Two stations of a wafer machine, one centring wafers at 60 rpm and one spinning them dry at 3,000 rpm, each need a body that carries an upright shaft in two sealed ball bearings of 25 x 47 x 12. Heights count from the top of a deck 20 thick, which has a bore of 60.00 and three M6 threads on a 92 circle: the wafer lies at 220, a belt pulls sideways with up to 300 N at −46, the pulley starts at −28, and a bowl or a block rests on the body at 62, held by three M5 screws on a 59 circle, each midway in angle between two of the M6 threads. The surroundings are clean-room air with some stray pure water; make 60 a year.

The wafer sits far above its bearings, so any play there is magnified. I put the bearings at the two ends of the body, 66 apart between centres. A shift at the upper one then shows (166 + 66) / 66 = 3.5 times at the wafer, and a closer pair would make that worse. Both seats are 46.985, a light press on the 47 rings. A land of 42 between them gives each bearing its shoulder. No hone for 47 passes that land, so both seats are finish-bored in one clamping, the far one with a back-boring bar, and so stay in line.

The belt loads the lower bearing most: 300 x (34 + 66) / 66 = 455 N. Over 47 x 12 mm that is 0.8 MPa, so aluminium is strong enough. It is turned from hollow bar and anodised against stray water, with the seats masked, as the film would tighten the press.

A spigot of 59.95 centres the body in the deck and ends flush with its underside, clear of the pulley. The flange is 110 across and 10 thick, for the 92 circle. Above it the body is 72 across, which leaves 3.5 inside and 4 outside the M5 threads. One design serves both stations.

The model, in OpenSCAD:

```openscad
// Station housing.

$fn = 192;
eps = 0.01;

DECK_T = 20;
M5_PITCH = 0.8;
M6_CLEAR = 6.6;

STATION_TOP = 62;
STATION_PILOT = 60;
STATION_BEARINGS = [48, -18];
STATION_SEAT = 46.985;

// Screws: diameter, length, height of the head's bearing face
STATION_SCREWS = [6, 25, 10];
STATION_TOP_SCREWS = [5, 16, STATION_TOP + 6];

seat = STATION_SEAT;
root_r = 2;  // fillet between flange and barrel

module ring(d, count, z = 0, start = 0) {
    for (k = [0 : count - 1])
        rotate([0, 0, start + 360 * k / count])
            translate([d / 2, 0, z])
                children();
}

module bore(d, z0, z1) {
    translate([0, 0, z0])
        cylinder(d = d, h = z1 - z0);
}

// Clearance hole, open at the head's bearing face
module hole(joint) {
    bore(M6_CLEAR, -joint[1], eps);
}

// Tapped hole, four pitches deeper than the screw's tip
module tap(joint) {
    bore(joint[0], -joint[1] - 4 * M5_PITCH, 0);
}

module body() {
    rotate_extrude()
        polygon(concat(
            [
                [seat / 2, 1 - DECK_T],
                [48 / 2, -DECK_T],
                [(STATION_PILOT - 2) / 2, -DECK_T],
                [(STATION_PILOT - 0.05) / 2, 1 - DECK_T],
                [(STATION_PILOT - 0.05) / 2, 0],
                [110 / 2, 0],
                [110 / 2, 10]
            ],
            [for (a = [270 : -5 : 180])
                [72 / 2 + root_r + root_r * cos(a), 10 + root_r + root_r * sin(a)]],
            [
                [72 / 2, STATION_TOP],
                [48 / 2, STATION_TOP],
                [seat / 2, STATION_TOP - 1],
                [seat / 2, STATION_BEARINGS[0]],
                [42 / 2, STATION_BEARINGS[0]],
                [42 / 2, STATION_BEARINGS[1] + 12],
                [seat / 2, STATION_BEARINGS[1] + 12]
            ]
        ));
}

difference() {
    body();
    ring(92, 3, STATION_SCREWS[2], 60) hole(STATION_SCREWS);
    ring(59, 3, STATION_TOP_SCREWS[2]) tap(STATION_TOP_SCREWS);
}
```
